Behind each nose window of a pool cleaner sits an infrared board, 44 x 18 x 1.6 mm, that needs a watertight housing good for 0.25 bar. Take the middle of the housing's mouth as datum, looking forward. A polycarbonate window with a flange of 54 x 27 mm and 4 mm corners, and behind it a lip of 49.7 x 22.7 mm with 2 mm corners that enters the housing by 2 mm, is bonded over the mouth, and the board's back must stand 11 mm behind it. A 3.5 mm lead leaves at the back and is sealed with poured resin. The chassis offers two posts 13.5 mm below the middle, 33 mm to either side and 8 mm behind the mouth, for 2.9 mm thread-forming screws from above. Production takes 100,000 a year.

The housing is polycarbonate like the window, so one adhesive suits both sides of the joint and they expand alike. It is an injection-moulded cup, 54 x 27 mm and 20 mm deep, with 2 mm walls that draw straight out. The back wall spans 23 mm: 0.025 x 23²/12 = 1.1 N mm a millimetre, under 2 MPa.

Two ribs rise from the back to 11 mm behind the mouth, and the board is bonded on them. Between them lies a trough for the resin, round the lead's 4.4 mm hole.

The floor of the cup runs out into two ears, 2.6 mm thick, that stand on the chassis posts. Round screw holes would need slides; slots open to the rear are formed by the plain mould halves, and they also let the pod shift a little before the screws are tightened.

The model, in CadQuery:

```python
"""Sensor pod. From the middle of its mouth, Z points forward and Y up."""

import math
import cadquery as cq

DRAFT = math.tan(math.radians(1))
LEAST_DRAFT = math.tan(math.radians(0.6))
POD_W = 54
POD_H = 27
POD_DEEP = 20
POD_EAR = 33
POD_BOARD = 11


def oblong(width, height, radius=0):
    sketch = cq.Sketch().rect(width, height)
    return sketch.vertices().fillet(radius).reset() if radius else sketch


def pad(x0, x1, y0, y1, z0, z1, radius=0, draft=DRAFT):
    """A block that has its sizes at z0 and narrows toward z1; a negative draft widens it."""
    width, height, d = x1 - x0, y1 - y0, draft * abs(z1 - z0)
    base = oblong(width, height, radius)
    end = oblong(width - 2 * d, height - 2 * d, radius and max(radius - d, 0.3))
    return (
        cq.Workplane("XY")
        .placeSketch(base, end.moved(cq.Location(cq.Vector(0, 0, z1 - z0))))
        .loft(ruled=True)
        .translate(((x0 + x1) / 2, (y0 + y1) / 2, z0))
    )


w, h = POD_W / 2, POD_H / 2

pod = pad(-w, w, -h, h, 0, -POD_DEEP, 4)
pod = pod.union(pad(-POD_EAR - 5, POD_EAR + 5, -h, 2.6 - h, 0, -13, draft=LEAST_DRAFT))
pod = pod.cut(pad(2 - w, w - 2, 2 - h, h - 2, 0, 2 - POD_DEEP, 2))

rib = pad(15, 17, 1 - h, h - 1, 1 - POD_DEEP, -POD_BOARD)  # the board is bonded on these
pod = pod.union(rib).union(rib.mirror("YZ"))

slot = (
    cq.Workplane("XZ", origin=(0, 3 - h, 0))
    .moveTo(POD_EAR - 1.6, -8)
    .threePointArc((POD_EAR, -6.4), (POD_EAR + 1.6, -8))
    .lineTo(POD_EAR + 1.7, -15)
    .lineTo(POD_EAR - 1.7, -15)
    .close()
    .extrude(4)
)
pod = pod.cut(slot).cut(slot.mirror("YZ"))

pod = pod.cut(cq.Workplane("XY", origin=(0, 0, -POD_DEEP)).circle(4.4 / 2).extrude(3))

result = pod
```
